- Middle slice of a waterproof micro servo's housing; carries motor, sensor, gear pins and a bearing. 10,000 a year.
- Datum: x from centre, z from the servo's underside; axes on the centre line.
- Covers meet it at z 6.5 and 17.8. Their pockets have radius 4.85 about x ±5.7 (top) and 5.05 about x -5.1 and 5.4 (bottom), with rebates for 0.5 mm seal cord.
- The bottom pocket ends at x 8.9; beyond it only the rebate, 0.4 mm deep, is open. A rubber cable boot lies there from x 7.7 out, its top at z 6.2 within the rebate.
- M1.4 screws pass at x ±10.2, y ±4.7.
- Motor: 10 x 12 mm, x -5.1, front at z 13 with a bush 2.4 x 0.6 on it; pinion 2.06 across, to z 14.65.
- At x 5.7: sensor 8 mm, flats 7.1, face at z 11.2 with a pilot 4.9 x 0.45 on it; bearing 6 x 1.8 from z 11.8.
- Pins: 1.38 mm at x -0.3; 0.98 mm at x -5.5. Their lowest gears are hollow, 3.0 to z 15.1 and 2.5 to z 16.3.
- Wheels: 8.3 mm from z 13.8 and 8.7 from z 17 (x -0.3); 8.2 from z 15.8 (x -5.5).
- Output lug, 1.4 wide, 4 mm reach, corners 0.45, from z 15.9 up; stops at ±95 degrees from +x under 0.7 N m.
- About 1 W of motor heat.

The piece has to place four axes and lead off heat, so it is milled from 6061-T6 in two set-ups: deck and outline from above, motor and sensor rooms from below.

The hollow gears leave room for posts, 2.7 and 2.2 mm across, that grip the pins without adding height. The second post stands on a 0.8 mm bridge over the motor pinion; the first wheel's well takes 0.18 mm off its side and leaves 0.42 mm beside the pin. Wells of radius 4.28 and 4.45 clear the wheels.

The lug swings in a pocket with two straight faces. About 0.58 x 2.9 mm touches at a radius of 3.3 mm: 215 N, or 130 MPa, where the alloy yields near 275.

The motor bore is 10.02 mm, for bonding. The side swells to radius 6.35 there, leaving 1.34 mm of wall. Four grooves round the other end add cooling surface, and lay two screws bare.

A spigot above and a lip below, each 0.02 mm under its pocket's radius, centre the covers and back the seal rings. Beyond x -3.2 the lip gives way to the motor, which backs the lower ring there.

The model, in build123d:

```python
"""Middle case."""

import math
from build123d import *

LENGTH, WIDTH, CORNER_R = 23, 12, 1
Z_LOWER_SEAM = 6.5
Z_UPPER_SEAM = 17.8
FINE_EDGE = 0.1
BARREL_R, BARREL_BLEND = 6.35, 4
GROOVES, GROOVE_W, GROOVE_PITCH, Z_GROOVE = 4, 1.2, 2.3, 7.75
GROOVE_FLOOR_R, GROOVE_RUNOUT, X_GROOVE_END = 5.45, 5, 0.4
STAGES = [(0.2, 8, 40, 0.8), (0.2, 12, 40, 1), (0.2, 10, 42, 2), (0.3, 10, 30, 3.4)]
CENTRES = [module * (pinion + wheel) / 2 for module, pinion, wheel, _ in STAGES]
X_OUTPUT = 5.7
X_MIDDLE = X_OUTPUT - CENTRES[3]
X_MOTOR, X_END = X_MIDDLE - CENTRES[0], X_MIDDLE - CENTRES[1]
STOP_ANGLE = 95
Z_DECK, Z_BRIDGE, Z_MIDDLE_POST, Z_END_POST = 13.6, 15.6, 15.1, 16.3
MIDDLE_POST_D = 2.7
END_POST_D = 2.2
MIDDLE_BORE_D = 1.4
Z_MIDDLE_PIN = 13.35
END_BORE_D = 1
Z_END_PIN = 15.15
SPIGOT_R = 4.83
Z_SPIGOT = 18.8
WELL_R, THIRD_WELL_R, Z_THIRD_WELL, Z_BRIDGE_ROOF = 4.28, 4.45, 16.6, 14.8
BEARING_WELL_D, LUG_ROOM_R = 6.1, 4.35
POCKET_R = 1.6
SMALL_POCKET_R = 0.8
LUG_W = 1.4
LOWER_BEARING = (2.5, 6, 1.8)
Z_LOWER_BEARING = Z_DECK - LOWER_BEARING[2]
LOWER_SEAT_D = LOWER_BEARING[1] + 0.02  # for retaining compound
Z_MOTOR = 13
MOTOR_BORE_D = 10.02
PINION_HOLE_D = 2.5
POT_D = 8
POT_FLATS = 7.1
Z_POT = 11.2
POT_PLAY = 0.05
POT_PILOT_D = 4.9
SCREW_INSET = 1.3
SCREW_HOLE_D = 1.5
SCREWS = [(sx * (LENGTH / 2 - SCREW_INSET), sy * (WIDTH / 2 - SCREW_INSET)) for sx in (1, -1) for sy in (1, -1)]
X_CHAMBER, LIP_R, LIP_H, LIP_FROM, RECESS_R, RECESS_DEPTH = 5.4, 5.03, 1, -3.2, 4.4, 1.2
LOW_LIP_H, LOW_LIP_FROM = 0.35, 8  # where it passes over the boot
ON_BASE = (Align.CENTER, Align.CENTER, Align.MIN)


def level(z):
    return Plane.XY.offset(z)


def stadium(x0, x1, radius):
    """Two half circles about x0 and x1 on the centre line, and what lies between them."""
    with BuildSketch(mode=Mode.PRIVATE) as outline:
        with Locations(((x0 + x1) / 2, 0)):
            SlotCenterToCenter(x1 - x0, 2 * radius)
    return outline.sketch


def case_outline():
    """The plan of the lower case, with the swelling round the motor."""
    with BuildSketch() as outline:
        RectangleRounded(LENGTH, WIDTH, CORNER_R)
        with Locations((X_MOTOR, 0)):
            Circle(BARREL_R)
        fillet([v for v in outline.vertices() if abs(v.X - X_MOTOR) < BARREL_R / 2], BARREL_BLEND)
    return outline.sketch


def groove_floor():
    """What the cooling grooves leave: round about the output axis, running out along both sides."""
    x_out = X_GROOVE_END - GROOVE_RUNOUT
    with BuildSketch() as outline:
        with BuildLine():
            Line((X_OUTPUT, GROOVE_FLOOR_R), (X_GROOVE_END, GROOVE_FLOOR_R))
            RadiusArc((X_GROOVE_END, GROOVE_FLOOR_R), (x_out, GROOVE_FLOOR_R + GROOVE_RUNOUT), GROOVE_RUNOUT)
            Polyline((x_out, GROOVE_FLOOR_R + GROOVE_RUNOUT), (-LENGTH, GROOVE_FLOOR_R + GROOVE_RUNOUT), (-LENGTH, 0))
            mirror(about=Plane.XZ)
            ThreePointArc((X_OUTPUT, GROOVE_FLOOR_R), (X_OUTPUT + GROOVE_FLOOR_R, 0), (X_OUTPUT, -GROOVE_FLOOR_R))
        make_face()
    return outline.sketch


def spigot_outline(extra=0):
    """The deck's spigot, grown by extra all round."""
    return stadium(-X_OUTPUT, X_OUTPUT, SPIGOT_R + extra)


def lip_outline(extra=0):
    """The outside of the middle case's lip and of the motor, grown by extra all round."""
    return stadium(X_MOTOR, X_CHAMBER, LIP_R + extra)


def lug_room_outline():
    """The room in which the output gear's lug swings; its flanks lie on the two straight faces at the ends of the swing."""
    past = math.radians(STOP_ANGLE - 90)
    x_ridge = X_OUTPUT - LUG_W / 2 / math.cos(past)
    x_side = x_ridge - WIDTH / 2 * math.tan(past)
    with BuildSketch() as outline:
        with Locations((X_OUTPUT, 0)):
            Circle(LUG_ROOM_R)
        Polygon((0, -WIDTH / 2), (x_side, -WIDTH / 2), (x_ridge, 0), (x_side, WIDTH / 2), (0, WIDTH / 2), align=None, mode=Mode.SUBTRACT)
        fillet([v for v in outline.vertices() if abs(v.Y) > 1], SMALL_POCKET_R)
    return outline.sketch


def pot_outline(play=0):
    with BuildSketch() as outline:
        Circle(POT_D / 2 + play)
        Rectangle(LENGTH, POT_FLATS + 2 * play, mode=Mode.INTERSECT)
        fillet([v for v in outline.vertices() if abs(v.Y) > 1], POCKET_R)
    return outline.sketch


def slab(outline, z0, z1, mode=Mode.ADD):
    """Extrudes an outline from one height to another, in the part being built."""
    return extrude(Pos(0, 0, z0) * outline, amount=z1 - z0, dir=(0, 0, 1), mode=mode)


def round_step(places, diameter, z0, z1, mode=Mode.ADD):
    with Locations(*[(x, y, z0) for x, y in places]):
        Cylinder(diameter / 2, z1 - z0, align=ON_BASE, mode=mode)


OUTPUT, MIDDLE, MOTOR, END, CENTRE = ([(x, 0)] for x in (X_OUTPUT, X_MIDDLE, X_MOTOR, X_END, 0))
CUT = Mode.SUBTRACT

body, floor, spigot, lug_room = case_outline(), groove_floor(), spigot_outline(), lug_room_outline()
wheel_room, pot_room = stadium(X_END, X_MIDDLE, WELL_R), Pos(X_OUTPUT, 0) * pot_outline(POT_PLAY)
lip, recess = lip_outline(), stadium(X_MOTOR, X_CHAMBER, RECESS_R)
z_lip, z_recess = Z_LOWER_SEAM - LIP_H, Z_LOWER_SEAM + RECESS_DEPTH
with BuildPart() as case:
    slab(body, Z_LOWER_SEAM, Z_UPPER_SEAM)
    chamfer(case.edges().filter_by(Plane.XY), FINE_EDGE)
    with BuildSketch(*[level(Z_GROOVE + k * GROOVE_PITCH) for k in range(GROOVES)]):
        Rectangle(LENGTH + 2, WIDTH + 2)
        add(floor, mode=CUT)
    extrude(amount=GROOVE_W, mode=CUT)
    # Spigot for the top cover, on which the upper seam ring is stretched
    slab(spigot, Z_UPPER_SEAM, Z_SPIGOT)
    chamfer(case.edges().group_by(Axis.Z)[-1], FINE_EDGE)
    # Lip for the bottom cover, unbroken from one side of the motor to the other; the lower seam ring is stretched round both
    slab(lip, z_lip, Z_LOWER_SEAM)
    chamfer(case.edges().group_by(Axis.Z)[0], FINE_EDGE)
    with Locations((LIP_FROM, 0, z_lip)):
        Box(LENGTH, WIDTH, LIP_H, align=(Align.MAX, Align.CENTER, Align.MIN), mode=CUT)
    with Locations((LOW_LIP_FROM, 0, z_lip)):
        Box(LENGTH, WIDTH, LIP_H - LOW_LIP_H, align=(Align.MIN, Align.CENTER, Align.MIN), mode=CUT)
    # Gear deck: wells for the wheels, and a post for each pin; the end post stands on a bridge over the motor pinion
    slab(wheel_room, Z_BRIDGE, Z_SPIGOT, CUT)
    round_step(END, END_POST_D, Z_BRIDGE, Z_END_POST)
    round_step(MIDDLE, 2 * WELL_R, Z_DECK, Z_THIRD_WELL, CUT)
    round_step(MIDDLE, 2 * THIRD_WELL_R, Z_THIRD_WELL, Z_SPIGOT, CUT)
    round_step(MIDDLE, MIDDLE_POST_D, Z_DECK, Z_MIDDLE_POST)
    round_step(MIDDLE, MIDDLE_BORE_D, Z_MIDDLE_PIN, Z_MIDDLE_POST, CUT)
    round_step(END, END_BORE_D, Z_END_PIN, Z_END_POST, CUT)
    # End stops, and the seat for the 682X bearing
    slab(lug_room, Z_BRIDGE, Z_SPIGOT, CUT)
    round_step(OUTPUT, BEARING_WELL_D, Z_DECK, Z_SPIGOT, CUT)
    round_step(OUTPUT, LOWER_SEAT_D, Z_LOWER_BEARING, Z_DECK, CUT)
    round_step(OUTPUT, POT_PILOT_D + 2 * POT_PLAY, Z_POT, Z_LOWER_BEARING, CUT)
    # From below: recess for the wires, rooms for motor and potentiometer
    slab(recess, z_lip, z_recess, CUT)
    slab(pot_room, z_recess, Z_POT, CUT)
    round_step(MOTOR, MOTOR_BORE_D, z_lip, Z_MOTOR, CUT)
    round_step(MOTOR, PINION_HOLE_D, Z_MOTOR, Z_BRIDGE_ROOF, CUT)
    round_step(SCREWS, SCREW_HOLE_D, Z_LOWER_SEAM, Z_UPPER_SEAM, CUT)

result = case.part
```
